- Stiffens the side edge of a mower's hood and holds its bolts' nuts. One on each side.
- Datum: x forward, z up from the ground.
- Hood skin, 2 mm: its outside is level at z 578, curves down from x 140 at 640 mm radius to a 35 degree slope, and drops upright at x 524 from z 450 to 284.
- M8 weld nuts, 10.3 mm pilot, at (171, 563), (329, 535), (455, 479), (510, 420) and (510, 306).
- With the bolts out, the hood must stand by itself on the body. The body offers a wedge, 14 mm wide on top, 22 at the base and 12 high, top at (200, 554), and a rail whose top is at z 325 and front end at x 492.
- Vibration, rain. 1,200 a year.

A 2 mm skin has no edge that could take a bolt from the side. I weld a flat strip inside it, 4 mm S235, laser-cut to the skin's inner line, so the strip also sets the hood's curve during welding.

The strip is 25 mm wide. The nuts' holes are 10.5 mm and lie near its middle, with 6.75 mm left towards the skin and a little more inside.

To stand unbolted, the cheek has a notch that drops over the wedge with 0.5 mm of play on each side. Its slopes guide the hood into place. At the nose, a 14 mm toe points backward at z 325 and rests on the last 7 mm of the rail. Below it, the strip runs on in front of the rail to the lowest bolt.

The piece is flat and its holes go straight through, so one blank serves both sides; only the nuts change face.

The model, in OpenSCAD:

```openscad
// Hood cheek, drawn flat: x is forward as in the datum, y is the datum's z, and z 0 is the middle of the thickness.

$fn = 96;
SAG = 0.005; // the most that a facet of the outline strays from its arc

SHEET = 2;
PLATE = 4;
SHEET_R = 2 * SHEET;
SILL_Z = 325;
NOSE_X = 524;
NOSE_Z = 284;
HOOD_TOP = 578;
CROWN_X = 140;
HOOD_R = 640;
HOOD_SWEEP = 35;
KNEE_X = CROWN_X + HOOD_R * tan(HOOD_SWEEP / 2);
BROW_Z = HOOD_TOP - (NOSE_X - KNEE_X) * tan(HOOD_SWEEP);
CHEEK_W = 27;
HOOD_BOLT_EDGE = 14;
HOOD_BOLT_ANGLES = [2.8, 17.6, 30.2];
NOSE_BOLT_Z = [420, 306];
REST_AT = [200, 554];
REST = [14, 22, 12]; // top, base, height
REST_PLAY = 0.5;
CHEEK_TOE = 14;
WELD_NUT_HOLE = 10.5;

function polar(radius, angle, centre = [0, 0]) =
    [centre[0] + radius * cos(angle), centre[1] + radius * sin(angle)];

function bearing_to(a, b) = atan2(b[1] - a[1], b[0] - a[0]);

function turn_between(before, after) = (after - before + 540) % 360 - 180;

// The arc that rounds corner b on the way from a to c.
function rounded(a, b, c) =
    let (
        radius = b[2],
        before = bearing_to(a, b),
        turn = turn_between(before, bearing_to(b, c)),
        side = 90 * sign(turn),
        centre = polar(radius / cos(turn / 2), before + turn / 2 + side, b),
        steps = ceil(abs(turn) / (2 * acos(1 - SAG / radius)))
    )
    [for (i = [0:steps]) polar(radius, before - side + turn * i / steps, centre)];

// A closed outline; a corner's third number is its radius.
module outline(corners) {
    n = len(corners);
    polygon([
        for (i = [0:n - 1])
            each len(corners[i]) == 3
                ? rounded(corners[(i + n - 1) % n], corners[i], corners[(i + 1) % n])
                : [corners[i]]
    ]);
}

// The line that runs at a depth to the right of another.
function inset(line, depth) =
    let (
        last = len(line) - 1,
        ways = [for (i = [0:last - 1]) bearing_to(line[i], line[i + 1])]
    )
    [
        for (i = [0:last])
            let (
                corner = line[i],
                before = ways[max(i - 1, 0)],
                turn = turn_between(before, ways[min(i, last - 1)]),
                point = polar(depth / cos(turn / 2), before + turn / 2 - 90, corner)
            )
            len(corner) == 3 ? [each point, corner[2] + sign(turn) * depth] : point
    ];

function on_hood(angle, deep = 0) =
    polar(HOOD_R - deep, 90 - angle, [CROWN_X, HOOD_TOP - HOOD_R]);

HOOD_BOLTS = [
    for (angle = HOOD_BOLT_ANGLES) on_hood(angle, HOOD_BOLT_EDGE),
    for (z = NOSE_BOLT_Z) [NOSE_X - HOOD_BOLT_EDGE, z]
];

module rest_outline(play = 0) {
    top = REST[0];
    base = REST[1];
    height = REST[2];
    polygon([
        [-top / 2 - play, 0],
        [-base / 2 - play, -height],
        [base / 2 + play, -height],
        [top / 2 + play, 0]
    ]);
}

line = [
    [CROWN_X - 4, HOOD_TOP],
    [KNEE_X, HOOD_TOP, HOOD_R],
    [NOSE_X, BROW_Z],
    [NOSE_X, NOSE_Z + 6]
];
outer = inset(line, SHEET);
inner = inset(line, CHEEK_W);
heel = NOSE_X - CHEEK_W;
sole = SILL_Z;
toe = [
    [heel, sole],
    [heel - CHEEK_TOE, sole, 2],
    [heel - CHEEK_TOE, sole + 8, 4],
    [heel, sole + 20, 4]
];

module cheek() {
    linear_extrude(height = PLATE, center = true)
        difference() {
            outline([
                outer[0],
                outer[1],
                [each outer[2], SHEET_R],
                outer[3],
                [each inner[3], 6],
                each toe,
                [each inner[2], 10],
                inner[1],
                inner[0]
            ]);
            for (at = HOOD_BOLTS)
                translate(at)
                    circle(r = WELD_NUT_HOLE / 2);
            translate(REST_AT)
                rest_outline(REST_PLAY);
        }
}

cheek();
```
